- Takes a gearmotor's torque to the ring gear inside a track wheel.
- Datum: the tip of the motor shaft; outward is positive.
- Shaft: 8 mm, with two flats 6 mm apart at the tip that spread by 0.6° each over 17.5 mm; M3 thread in the end.
- Ring gear: internal, 80 teeth, module 1.5, 20°, axis 42 mm from the shaft. Its teeth run from −6 to +12 mm, where the wheel's web closes it.
- The fixed seal housing, 23.6 mm across, ends at −19 mm.
- 0.9 N m at 75 rpm; 2 N m at a stall, in both directions.
- Runs in pool water without grease.
- 120,000 a year.

The centre distance settles the tooth count: 80 − 2 × 42/1.5 = 24. Acetal runs wet against the ring, and moulding gives teeth and shaft seat in one shot.

The teeth are 12 mm wide. At a stall they carry 2 N m / 18 mm = 111 N, about 18 MPa at the root.

The shaft seat decides the length. A hub reaches 11.6 mm inboard of the gear, so both flats bear for 16.5 mm beyond a 0.5 mm lead-in. With half a flat about 2.5 mm wide, the edge pressure is 13 MPa at rated torque and 29 MPa at a stall. The hub still ends 2 mm short of the seal housing.

The seat narrows with the flats, so it bears along its whole length and releases from its core. The gear body is cored out on the wheel side to keep the walls even. An M3 screw through a 2.8 mm end wall holds it on.

CAD program (build123d, mm):

```python
"""Drive pinion. z points outward from the gear's inboard face, which lies 5.4 mm inboard of the shaft's tip.
Both flats bear for 16.5 mm: 13 MPa at the motor's rated torque, 29 at its current limit."""

import math
from build123d import *

WALL = 2.8
DRAFT = 0.6                          # least draft, on ribs, bosses and bores
ROOT_R = 1.5                         # inside corners between walls
FRAME_Y = 138
MODULE = 1.5
PINION_TEETH = 24
BACKLASH = 0.3
GEAR_Y, GEAR_W = 154.6, 12
SHAFT_D, SHAFT_FLATS, SHAFT_Y = 8, 6, 160
UP = (0, 0, 1)
DOWN = (0, 0, -1)
FORE = (1, 0, 0)
CUT = Mode.SUBTRACT


def slope(angle):
    return math.tan(math.radians(angle))


def polar(r, angle):
    return r * math.cos(math.radians(angle)), r * math.sin(math.radians(angle))


def level(z, x=0, y=0, way=1):
    return Plane((x, y, z), x_dir=FORE, z_dir=(0, 0, way))


def pin(at, d, length, way=UP, draft=DRAFT):
    """A boss or a cored hole, d across at its start and narrowing by its draft."""
    plane = Plane(at, z_dir=way)
    return Solid.make_cone(d / 2, d / 2 - length * slope(draft), length, plane) if draft else Solid.make_cylinder(d / 2, length, plane)


def prism(plane, corners, depth, r=0, draft=0):
    """A polygon with corners of radius r, raised from the plane and narrowing by its draft."""
    area = sum(a[0] * b[1] - a[1] * b[0] for a, b in zip(corners, corners[1:] + corners[:1]))
    face = Face(Wire.make_polygon([plane.from_local_coords(c) for c in corners[::1 if area > 0 else -1]]))
    face = face.fillet_2d(r, face.vertices()) if r else face
    return Solid.extrude_taper(face, plane.z_dir * depth, draft) if draft else Solid.extrude(face, plane.z_dir * depth)


def pad(plane, w, h, depth, r=0, draft=DRAFT):
    """A rib, pad or pocket, w by h about the plane's origin."""
    return prism(plane, [(-w / 2, -h / 2), (w / 2, -h / 2), (w / 2, h / 2), (-w / 2, h / 2)], depth, r, draft)


def floored(pocket, end=0, r=ROOT_R):
    """A pocket with the corners round its floor rounded: its lowest face (0), or its highest (-1)."""
    return pocket.fillet(r, pocket.edges().group_by(Axis.Z)[end])


def edges_at(part, z):
    return part.edges().filter_by(lambda edge: all(abs((edge @ k).Z - z) < 0.01 for k in (0, 0.5, 1)))


def gear_outline(teeth, z, root, tip, thick):
    """Involute teeth of 20 degrees; thick is measured on the pitch circle."""
    pitch = MODULE * teeth / 2
    base = pitch * math.cos(math.radians(20))
    involute = lambda r: math.degrees(math.tan(a := math.acos(min(base / r, 1))) - a)
    half = lambda r: math.degrees(thick / 2 / pitch) + involute(pitch) - involute(r)
    edges = []
    for k in range(teeth):
        at = lambda r, way, step=0: (*polar(r, (k + step) * 360 / teeth + way * half(r)), z)
        edges += [Edge.make_three_point_arc(at(root, -1), at(pitch, -1), at(tip, -1)), Edge.make_line(at(tip, -1), at(tip, 1)),
                  Edge.make_three_point_arc(at(tip, 1), at(pitch, 1), at(root, 1)), Edge.make_line(at(root, 1), at(root, -1, 1))]
    return Wire(edges)


def toothed(teeth, z0, z1, internal=False):
    """A spur gear, or the room inside an internal one, narrowing from z0 to z1 by its draft."""
    pitch, lean = MODULE * teeth / 2, abs(z1 - z0) * slope(DRAFT)
    root, tip = (pitch - 0.9 * MODULE + lean, pitch + 1.25 * MODULE + lean) if internal else (pitch - 1.2 * MODULE, pitch + MODULE)
    thick = math.pi * MODULE / 2 + (BACKLASH / 2 + 2 * lean if internal else -BACKLASH / 2)
    return Solid.make_loft([gear_outline(teeth, z0, root, tip, thick), gear_outline(teeth, z1, root - lean, tip - lean, thick - 2.2 * lean)], ruled=True)


def cored_gear(hub_d):
    """24 teeth on a rim and web, open toward the wheel."""
    return toothed(PINION_TEETH, 0, GEAR_W).cut(floored(pin((0, 0, WALL), 27, GEAR_W, UP, -DRAFT).cut(pin((0, 0, WALL), hub_d, GEAR_W))))


def between_flats(tip, length, play=0):
    """The room between a motor shaft's two flats. They are cut to the hubs' draft, so that they bear all along."""
    return pad(level(tip, way=-1), SHAFT_FLATS + 2 * play, 2 * SHAFT_D, length, draft=-DRAFT)


def hub_bore(z0, z1):
    """The shaft's seat in a hub; its round is straight for the last 7 mm, and opens by its draft to a lead-in at z0."""
    d = SHAFT_D + 0.08
    bore = pin((0, 0, z1), d, 7, DOWN, 0).fuse(pin((0, 0, z1 - 7), d, z1 - z0 - 7, DOWN, -DRAFT))
    return (bore & between_flats(z1, z1 - z0, 0.04)).solid().fuse(pin((0, 0, z0), SHAFT_D + 1.4, 0.5, UP, 45))


reach, seat = GEAR_Y - FRAME_Y - 5, SHAFT_Y - GEAR_Y
with BuildPart() as pinion:
    add([cored_gear(13.4), pin((0, 0, 0), 13.6, reach, DOWN)])
    fillet(edges_at(pinion.part, 0).filter_by(lambda e: e.is_closed), ROOT_R)
    add(pin((0, 0, seat + WALL), 20, GEAR_W, UP, 0), mode=CUT)
    add([hub_bore(-reach, seat), pin((0, 0, seat), 3.3, WALL, UP, 0)], mode=CUT)

result = pinion.part
```
